The fixed inner tube of a jet/fog nozzle carries the water to a ring gap, and a pattern sleeve slides on its outside. Zero is its seat on the barrel's coupling, positive forward (mm).

- Coupling: 50 bore, with a 54.5 recess in its end for a gasket 54 across with a 46 bore.
- A collar with a 58.4 recess and a 50.4 opening clamps the tube at 5.
- Baffle: M8 stem, 14 mm shoulder seated at 117, cone of 53 degrees to the axis that reaches 46 across at 143. Water pushes it forward with up to 2.0 kN.
- Gap between mouth and cone: an even 2.2, passing 750 L/min.
- Sleeve: 50 bore, 20 stroke; its plain bore always covers 42 to 108. Two O-rings 44.5 x 3 seal it.
- 12 bar, wet, grit in the water.
- 500 a year.

Tube, baffle support and sleeve guide are one piece, so the gap stays even all round. It is turned from 6061 bar and hard anodised against grit and the sliding sleeve.

The outside is 49.85 mm for the 50 mm sleeve. The O-ring grooves lie at 87 and 95 mm, where the sleeve always covers them. They leave 2.4 mm of wall over the 40 mm bore: 1.2 x 20 / 2.4 is 10 MPa.

A 14 mm thick spider holds the baffle's M8 stem. Three curved windows milled through it pass 738 mm², over twice the ring gap, so the gap and not the spider sets the flow. The webs between them are 4.1 mm at their narrowest, and 2.0 kN shears them at 12 MPa.

The bore flares from 40 to 48 mm in the last 3 mm. That slope is parallel to the baffle's cone, so the gap is the same along the lip.

The model, in build123d:

```python
"""Nozzle core. z points forward; the seat on the coupling, the brief's zero, lies at z = 169."""

from build123d import *

EDGE = 0.5
GROOVE_W = 4
GROOVE_DEPTH = 2.6
SLIDE_GAP = 0.15
COUPLING_END = 169
COLLAR_END = 178
CORE_END = 310
COLLAR_LIP = 4
CORE_D, CORE_BORE, CORE_FLANGE_D, CORE_SEALS, LIP = 50, 40, 58, (256, 264), (4, 3)
SPIDER_AT, SPIDER_T, WINDOWS, WINDOW_R, WINDOW_W, WINDOW_ARC = 272, 14, 3, 13.5, 12, 47
STEM_M = 8


def turn(outline, plane=Plane.XY, mode=Mode.ADD):
    """Revolves a closed outline of (diameter, z) about the plane's z axis."""
    with BuildSketch(Plane(plane.origin, x_dir=plane.x_dir, z_dir=-plane.y_dir), mode=Mode.PRIVATE) as half:
        Polygon(*[(d / 2, z) for d, z in outline], align=None)
    revolve(half.sketch, Axis(plane.origin, plane.z_dir), mode=mode)


def solid_of(outline):
    """Closes an outline on its axis."""
    return [(0, outline[0][1]), *outline, (0, outline[-1][1])]


def rod(d, z0, z1, plane=Plane.XY, mode=Mode.ADD):
    turn(solid_of([(d, z0), (d, z1)]), plane, mode)


def ring(outside, inside, z0, z1, plane=Plane.XY, mode=Mode.ADD):
    turn([(inside, z0), (outside, z0), (outside, z1), (inside, z1)], plane, mode)


def seal_grooves(bore, places, plane=Plane.XY):
    for z in places:
        ring(bore + 2, bore - 2 * GROOVE_DEPTH, z - GROOVE_W / 2, z + GROOVE_W / 2, plane, Mode.SUBTRACT)


def arc_slot(radius, start, end, width):
    with BuildSketch(mode=Mode.PRIVATE) as slot:
        with BuildLine(mode=Mode.PRIVATE):
            arc = CenterArc((0, 0), radius, start, end - start)
        SlotArc(arc, width)
    return slot.sketch


def pattern(count, phase=0):
    return [phase + 360 * k / count for k in range(count)]


CORE_AT = COUPLING_END


def core_outline():
    land, lip = CORE_D - SLIDE_GAP, COLLAR_END - COLLAR_LIP
    return [(CORE_FLANGE_D - 2 * EDGE, CORE_AT), (CORE_FLANGE_D, CORE_AT + EDGE), (CORE_FLANGE_D, lip), (land, lip), (land, CORE_END - 1), (land - 0.8, CORE_END)]


def core_inlet():
    return [(CORE_BORE + 6, CORE_AT), (CORE_BORE, CORE_AT + 5), (CORE_BORE, SPIDER_AT)]


def core_mouth():
    return [(CORE_BORE, SPIDER_AT + SPIDER_T), (CORE_BORE, CORE_END - LIP[1]), (CORE_BORE + 2 * LIP[0], CORE_END)]


with BuildPart() as core:
    turn(solid_of(core_outline()))
    turn(solid_of(core_inlet()), mode=Mode.SUBTRACT)
    turn(solid_of(core_mouth()), mode=Mode.SUBTRACT)
    seal_grooves(CORE_D, CORE_SEALS)
    rod(STEM_M, SPIDER_AT, SPIDER_AT + SPIDER_T, mode=Mode.SUBTRACT)
    for angle in pattern(WINDOWS):
        extrude(Pos(Z=SPIDER_AT) * arc_slot(WINDOW_R, angle - WINDOW_ARC / 2, angle + WINDOW_ARC / 2, WINDOW_W), SPIDER_T, (0, 0, 1), mode=Mode.SUBTRACT)

result = core.part
```
